Design the arm that holds one rear motor of a quadcopter. Take the frame's hub point as datum, x to the right and y aft. The motor's axis is at (110, 129.5). Two 3 mm plates clamp the root from above and below, with M3 screws 10 and 30 mm from the hub on a line at 50 degrees to x. Other arms leave you the sector from 11.5 to 90 degrees.

The motor stands on top, on four M3 screws on a 19 mm circle, set at 45 degrees to the arm. A 4.7 mm screw head turns at its centre, level with the arm's face. Once the propeller has bent away in a crash, the motor's 33 mm rotor must not take the next knock from behind. A 12 mm wide plug lies along the top.

Thrust is 25 N upward; keep the bend under 2 mm. Crashes are common. The same piece should serve left and right: 12,000 a year.

Stiffness sets the section and crashes set the alloy. A flat plate without a top or bottom side can be turned over for the left, so I rout it from 6 mm 7075-T6 sheet. The shank is 12 mm wide, like the plug. Over the 140 mm from the outer screw to the motor it bends 25 x 140³ / (3 x 71,000 x 216) = 1.5 mm.

The root widens to 15 mm round its screws. At the outer hole 3.5 N m on about 11 x 6 mm gives some 53 MPa, so nearly all of the alloy's strength is left for knocks. The root ends in a wedge that fills its sector, less about 0.1 mm on each side.

The motor pad has a 15 mm radius, which leaves 3.8 mm outside the screw holes. A 5 mm hole clears the turning screw head. A tab reaches 25.5 mm aft of the motor's axis, 9 mm beyond the rotor, and takes that knock instead. Large fillets join pad and shank.

The part in FreeCAD (millimetres):

```python
"""Rear arm, as it lies on the right. The origin is 35 mm aft of the hub point, which is at (0, HUB_Y)."""

import math
import FreeCAD as App
import Part
from FreeCAD import Vector

ARM_T = 6
MOTOR_X, MOTOR_Y, HUB_Y = 110, 94.5, -35
ARM_W, ROOT_W, ROOT_END, SHANK_START = 12, 15, 28, 50
ARM_ANGLE = {"front": -27, "rear": 50}
ARM_WAY = {"front": -1, "rear": 1}
ARM_SCREWS = {"front": (10, 24), "rear": (10, 30)}  # along the arm
ROOT_GAP = 0.2
MOTOR_PAD_R, GUARD_ROOT, GUARD_ROOT_W, GUARD_TIP_W, GUARD_OUT = 15, 8, 21, 10, 1
GUARD_REACH = {"front": 22.5, "rear": 25.5}
M3_CLEAR = 3.4
SHAFT_CLEAR = 5
MOTOR_PCD = 19  # 28 mm stator mounting standard: four M3 on a 19 mm circle


def polar(r, angle):
    return r * math.cos(math.radians(angle)), r * math.sin(math.radians(angle))


def both_sides(half):
    """The corners of a symmetric outline from those of its right half."""
    return half + [(-x, y, r) for x, y, r in reversed(half)]


def outline(corners):
    """A face through corners (x, y, radius)."""
    points = [Vector(x, y, 0) for x, y, _ in corners]
    turns = []  # each corner as its point, or as three points of its arc
    for k, (_, _, r) in enumerate(corners):
        p = points[k]
        if not r:
            turns.append([p])
            continue
        back = (points[k - 1] - p).normalize()
        ahead = (points[(k + 1) % len(points)] - p).normalize()
        half = back.getAngle(ahead) / 2
        reach = r / math.tan(half)
        middle = p + (back + ahead).normalize() * (r / math.sin(half) - r)
        turns.append([p + back * reach, middle, p + ahead * reach])
    edges = []
    for k, turn in enumerate(turns):
        edges.append(Part.LineSegment(turns[k - 1][-1], turn[0]).toShape())
        if len(turn) == 3:
            edges.append(Part.Arc(*turn).toShape())
    return Part.Face(Part.Wire(edges))


def on_arm(end, along, across=0, side=1):
    """The point in plan that lies so far along an arm from the hub, and across it."""
    (x, y), (dx, dy) = polar(along, ARM_ANGLE[end]), polar(across, ARM_ANGLE[end] + 90)
    return side * (x + dx), HUB_Y + y + dy


def motor_at(end, side=1):
    return side * MOTOR_X, ARM_WAY[end] * MOTOR_Y


def arm_holes(end):
    """Screw holes of an arm: two at the root, four under the motor."""
    mx, my = motor_at(end)
    motor = [polar(MOTOR_PCD / 2, ARM_ANGLE[end] + 45 + 90 * k) for k in range(4)]
    return [on_arm(end, along) for along in ARM_SCREWS[end]] + [(mx + x, my + y) for x, y in motor]


end = "rear"

(mx, my), way = motor_at(end), ARM_WAY[end]
length = math.dist((0, HUB_Y), (mx, my))
edge = [(-ROOT_W, ROOT_W / 2, 0), (ROOT_END, ROOT_W / 2, 100), (SHANK_START, ARM_W / 2, 100), (length, ARM_W / 2, 0)]
shank = outline([(*on_arm(end, u, v), r) for u, v, r in edge + [(u, -v, r) for u, v, r in reversed(edge)]])
guard = outline([(mx + GUARD_OUT + x, my + way * y, r) for x, y, r in both_sides([(GUARD_ROOT_W / 2, GUARD_ROOT, 0), (GUARD_TIP_W / 2, GUARD_REACH[end], 3)])])
split = sum(ARM_ANGLE.values()) / 2
apex, far = Vector(ROOT_GAP / 2, HUB_Y + way * ROOT_GAP / 2, 0), 2 * length
wedge = [apex, apex + Vector(*polar(far, split), 0), apex + Vector(far, way * far, 0), apex + Vector(0, way * far, 0)]
sector = outline([(p.x, p.y, 0 if k else 2) for k, p in enumerate(wedge)])

up = Vector(0, 0, ARM_T)
pad = Part.makeCylinder(MOTOR_PAD_R, ARM_T, Vector(mx, my, 0))
pad.rotate(Vector(mx, my, 0), Vector(0, 0, 1), ARM_ANGLE[end] + 180)  # its seam goes inside the shank
part = shank.extrude(up).multiFuse([guard.extrude(up), pad]).removeSplitter()

# Upright edges where the guard and the shank meet the motor pad
for radius, at_guard in ((3, True), (9, False)):
    corners = []
    for e in part.Edges:
        c = e.CenterOfMass
        upright = abs(e.BoundBox.ZLength - ARM_T) < 1e-3 and abs(c.z - ARM_T / 2) < 1e-3
        on_pad = abs(math.dist((c.x, c.y), (mx, my)) - MOTOR_PAD_R) < 1e-4
        if upright and on_pad and (way * (c.y - my) > GUARD_ROOT) == at_guard:
            corners.append(e)
    part = part.makeFillet(radius, corners)

part = part.common(sector.extrude(up))
holes = [Part.makeCylinder(M3_CLEAR / 2, ARM_T + 2, Vector(x, y, -1)) for x, y in arm_holes(end)]
holes.append(Part.makeCylinder(SHAFT_CLEAR / 2, ARM_T + 2, Vector(mx, my, -1)))
part = part.cut(holes)

result = part.removeSplitter()
Part.show(result)
```
